A band of light is to run all round a serving robot, just under its deck, and glow outward; 20 are needed a year. The deck is 592 × 398 mm with ends bowed at R1900 and corners of R45. The band hangs from 8 mm wide, 0.8 mm thick foam tape and from M4 screws at (±281, ±55) mm from the centre, each in a metal sleeve 8 mm outside and 16 mm long, in the 16.8 mm between deck and lower shell. It holds an LED strip 8 mm high and 3 mm thick, fed from inside at (−150, 189), and drinks may be spilled on the deck above. Each screw has a 12 × 1 mm washer under its sleeve, inside the lower shell's wall.

The band has to pass light, follow the deck's curve and keep liquid off the strip. I rout it as one closed ring from 15 mm smoke acrylic, so no joint shows in the glow.

It stands 5 mm outside the deck and is 15 mm wide. The strip sits in a groove 5 mm wide and 9 mm deep that opens downward, so nothing runs in or collects. This leaves 7 mm of acrylic outside to spread the light, 6 mm above and 3 mm inside. A notch in the inner wall admits the lead.

Acrylic cracks under clamped screws and grows with heat, about 0.8 mm over the 562 mm between screws for 20 °C. The four lugs therefore have 9 mm holes round the 8 mm sleeves. Tape and acrylic measure 15.8 mm against the sleeve's 16, so the screws clamp only metal and the tape carries the ring. That holds only up to 15.2 mm of acrylic, and cast sheet sold as 15 mm can be up to 1.9 mm thicker, so any sheet over 15 mm must have its underside faced down to 15 mm before the groove is cut. The washers under the sleeves lie 0.2 mm below the acrylic and catch the ring if the tape lets go.

The upper outer edge is rounded to 2 mm.

The model, in build123d:

```python
"""Light rim. x and y run from the deck's centre, z from the floor, 305 mm below the deck's top."""

import math
from build123d import *

SIDES = (1, -1)  # left and right, or front and rear
DECK_X, DECK_Y, END_R, CORNER_R = 296, 199, 1900, 45
DECK_Z, DECK_T = 305, 6
DECK_UNDER = DECK_Z - DECK_T
RIM_T, RIM_OUT, RIM_IN, RIM_EDGE = 15, 5, -10, 2
TAPE_T = 0.8
RIM_TOP = DECK_UNDER - TAPE_T
RIM_Z = RIM_TOP - RIM_T
RIM_SCREW, RIM_LUG = (281, 55), 8
RIM_HOLE = 9
GROOVE, GROOVE_DEEP, FEED_X = (-7, -2), 9, -150  # for the light strip; it opens downward, so that nothing runs in or collects


def mirrored(x, y):
    """A point and its images across both middle planes."""
    return list(dict.fromkeys((a * x + 0, b * y + 0) for a in SIDES for b in SIDES))


def patch(u0, u1, v0, v1, r=0):
    """A rectangle by its limits, with corners of radius r."""
    with BuildSketch() as sketch:
        with Locations(((u0 + u1) / 2, (v0 + v1) / 2)):
            Rectangle(abs(u1 - u0), abs(v1 - v0))
        if r:
            fillet(sketch.vertices(), r)
    return sketch.sketch


def plan(out=0, z=0):
    """The deck's outline, grown by out."""
    y, r = DECK_Y + out, END_R + out
    x = DECK_X - END_R + math.sqrt(r * r - y * y)
    with BuildSketch(Plane.XY.offset(z)) as sketch:
        with BuildLine():
            for s in SIDES:
                ThreePointArc((s * x, -s * y), (s * (DECK_X + out), 0), (s * x, s * y))
                Line((s * x, s * y), (-s * x, s * y))
        make_face()
        fillet(sketch.vertices(), CORNER_R + out)
    return sketch.sketch


with BuildPart() as rim:
    with BuildSketch(Plane.XY.offset(RIM_Z)) as ring:
        add(plan(RIM_OUT))
        add(plan(RIM_IN), mode=Mode.SUBTRACT)
        for x, y in mirrored(*RIM_SCREW):  # screw lugs
            add(patch(x - math.copysign(RIM_LUG, x), x + math.copysign(1.6 * RIM_LUG, x), y - RIM_LUG, y + RIM_LUG, 5))
        inner = ring.face().inner_wires()[0].vertices()
        fillet([v for v in inner if abs(v.X) > RIM_SCREW[0] and abs(v.Y) < 2 * RIM_SCREW[1]], 5)
    extrude(amount=RIM_T)
    fillet(rim.faces().sort_by(Axis.Z)[-1].outer_wire().edges(), RIM_EDGE)
    with Locations(*[(x, y, RIM_TOP) for x, y in mirrored(*RIM_SCREW)]):
        Hole(RIM_HOLE / 2)
    with BuildSketch(Plane.XY.offset(RIM_Z)):
        add(plan(GROOVE[1]))
        add(plan(GROOVE[0]), mode=Mode.SUBTRACT)
        with Locations((FEED_X, DECK_Y + RIM_IN)):  # the lead comes in here
            Rectangle(GROOVE[1] - GROOVE[0], 2 * (GROOVE[0] - RIM_IN + 1))
    extrude(amount=GROOVE_DEEP, mode=Mode.SUBTRACT)

result = rim.part
```
